Each front wheel of the pool robot turns on a fixed axle that sticks out of the plastic hull. Design that axle.

Measure outward from the inner face of the hull's inner stay, 9 mm below the axle's middle: the stay thickens downward for draft, and an 18 mm head touches it there first. The stay is 3.4 mm thick at the axle; the outer boss ends at 33.4 mm. Both have a 12 mm bore in line. The wheel's two plain bushes have a bore of 12.2 mm, and their flanges span 33.7 to 92.7 mm. An M5 x 12 screw with a washer 15 mm across and 1.2 mm thick keeps the wheel on, and the wheel must still turn freely when it is tight. Inboard, the filter basket leaves 7 mm.

Worst load: the robot is set down hard on one wheel, 200 N at 93.7 mm. The wheel turns at 20 rpm under water, chlorinated or salt, with sand about. The axle goes in from inside the hull and must not turn or creep. 40,000 a year.

The 200 N acts 60 mm outside the boss, so the axle sees 12 N m there. At 11.9 mm diameter that is 73 MPa, comfortable for stainless 316, which also suits salt water.

At 40,000 a year it is cold headed, which forms the head without turning bar away, then knurled, drilled and tapped. The 18 mm head, 2.5 mm thick, stops against the stay and keeps the axle from pulling outward. The first 33 mm is 12.08 mm across and knurled, so it bites in both 12 mm bores. Beyond that the shank drops to a smooth 11.9 mm for the bushes.

It is 93.1 mm long under the head. The washer therefore clamps on the axle's end, not on the wheel, and leaves the wheel 0.7 mm of end play. The M5 thread is 13 mm deep, more than the screw reaches.

CAD program (CadQuery, mm):

```python
"""Stub axle. From under its head; knurled where it is pressed into the chassis's stay and side wall."""

import cadquery as cq

STAY_X = 91
HUB_X = 126
HUB_LENGTH = 56
AXLE_D = 12

AXLE_HEAD_X, AXLE_SEAT, AXLE_TAP = STAY_X - 0.2, HUB_X - STAY_X - 2, 13
AXLE_LENGTH = round(HUB_X + HUB_LENGTH + 1.9 - AXLE_HEAD_X, 1)


def stub_axle_profile():
    r, seat = AXLE_D / 2, AXLE_SEAT
    return [(0, -2.5), (8.5, -2.5), (9, -2), (9, 0), (r + 0.04, 0), (r + 0.04, seat), (r - 0.05, seat + 0.5), (r - 0.05, AXLE_LENGTH - 0.8), (r - 0.85, AXLE_LENGTH), (0, AXLE_LENGTH)]


axle = (
    cq.Workplane("XZ")
    .polyline(stub_axle_profile())
    .close()
    .revolve(360, (0, 0, 0), (0, 1, 0))
    .faces(">Z")
    .workplane()
    .hole(5, AXLE_TAP)
    .faces(">Z")
    .workplane()
    .hole(4.2, AXLE_TAP + 3)
)

result = axle
```
